Under four of a drone's motor pods hangs a spray nozzle on a tube. This part joins pod, tube and hose: 10,000 a year.

Datum: the pod's flat underside, z up, on the tube's axis, -x toward the hose.

- The pod has pilot holes for 2.9 mm tapping screws at y = ±14, driven from below.
- The nozzle tube is aluminium, 16 mm outside. Its upper end is at z = -28, and it must hang straight.
- The hose comes with a G1/8 fitting whose thread is 6 mm long. It enters toward +x at z = -18 and needs a flat sealing face 15.6 mm across at x = -12.

The liquid is crop spray at up to 4.5 bar, when all nozzles are blocked. The rotor shakes the part all day, and the nozzle may brush through crops. Nothing may drip from the joints.

Three connections in two directions suit one moulding. PA6-GF30 takes the pressure and the shaking.

A flange 6 mm thick and 36 mm long carries the two screws. Below it, a round body about 21 mm across reaches down to z = -42. The tube goes 14 mm into its socket and is bonded there, which seals it and holds it straight. At 4.5 bar the liquid pushes the tube out with 0.45 x 204 mm² = 92 N. The bond covers π x 16 x 14 = 700 mm², so it sees 0.13 MPa.

The port has a boss with a flat face for the fitting's seal. A slide moulds the hole undersize, and the G1/8 thread is then drilled and tapped, since a moulded thread would need an unscrewing core.

The top of the body and the port's boss are cored out from above. That takes out the thickest plastic, but the walls still aren't even: 2.3 to 2.6 mm round the tube, and 3.9 to 4.5 mm round the passage above it. Voids can still form there, beside the liquid, so the first mouldings must be sawn through at the port and looked at before the rest are made.

The part in CadQuery (millimetres):

```python
"""Stalk head. Hangs from z = 0 under a pod."""

import math
import cadquery as cq


def tan(degrees):
    return math.tan(math.radians(degrees))


BOTH = (1, -1)
DRAFT = 1  # mouldings
TAPPING_CLEAR = 3.1
GLUE = 0.05  # least bond line
POD_HALF = 18
STALK_D = 16
STALK_TOP = -46
HEAD_D, HEAD_LEN, HEAD_FLANGE, HEAD_SCREW_Y = 21, 42, 6, 14
PORT_Z = -18
PORT_X = -12
PORT_D = 9.73
PORT_FACE = 15.6

DOWN = cq.Vector(0, 0, -1)
PORT = cq.Plane(
    origin=(PORT_X, 0, PORT_Z),
    xDir=(0, 1, 0),
    normal=(-math.cos(math.radians(DRAFT)), 0, -math.sin(math.radians(DRAFT))),
)


def stalk_head_room():
    """The socket for the stalk and the passage above it."""
    seat, bore = STALK_TOP + POD_HALF, STALK_D / 2 + GLUE
    return (
        cq.Workplane("XZ")
        .polyline([
            (0, -10),
            (6.4, -10),
            (6.8, seat),
            (bore, seat),
            (bore + 0.15, 0.5 - HEAD_LEN),
            (bore + 0.6, -HEAD_LEN),
            (0, -HEAD_LEN),
        ])
        .close()
        .revolve(360, (0, 0), (0, 1))
        .faces(">Z")
        .edges()
        .fillet(1)
    )


def port_core(past=2):
    """The port as moulded; it is drilled and tapped."""
    return (
        cq.Workplane("XY", origin=(0, 0, PORT_Z))
        .polyline([
            (-4, 0),
            (-4, 3.8),
            (PORT_X - past, 3.8 + (past - PORT_X - 4) * tan(DRAFT)),
            (PORT_X - past, 0),
        ])
        .close()
        .revolve(360, (0, 0), (1, 0))
    )


drilled = True

land = PORT_FACE / 2
boss = (
    cq.Sketch()
    .polygon([
        (land + 0.25, 0),
        (-land - 0.25, 0),
        (-land + 0.1, PORT_Z - land),
        (land - 0.1, PORT_Z - land),
        (land + 0.25, 0),
    ])
    .vertices("<Y")
    .fillet(land - 0.5)
    .reset()
)

head = (
    cq.Workplane("XY")
    .slot2D(2 * HEAD_SCREW_Y + 8, 8, 90)
    .extrude(-HEAD_FLANGE, taper=DRAFT)
    .union(cq.Workplane(obj=cq.Solid.makeCone(HEAD_D / 2 + 0.5, HEAD_D / 2, HEAD_LEN, cq.Vector(0, 0, 0), DOWN)))
    .union(cq.Workplane("YZ").placeSketch(boss).extrude(PORT_X - 1))
    .cut(cq.Workplane(PORT).rect(60, 60).extrude(5))
    .cut(stalk_head_room())
    .cut(port_core())
    .cut(cq.Workplane(obj=cq.Solid.makeCone(7.6, 7.3, 7, cq.Vector(0, 0, 0), DOWN)))
)
for x, length, depth in ((-8, 3, 7), (-9.3, 2.6, 11.5)):  # the port's boss is cored out
    head = head.cut(cq.Workplane("XY").center(x, 0).rect(length, 9).extrude(-depth, taper=DRAFT))
head = head.cut(
    cq.Workplane("XY")
    .pushPoints([(0, side * HEAD_SCREW_Y) for side in BOTH])
    .circle(TAPPING_CLEAR / 2)
    .extrude(-HEAD_FLANGE)
)
if drilled:
    head = head.cut(cq.Workplane(PORT).circle(PORT_D / 2).extrude(-11))

result = head
```
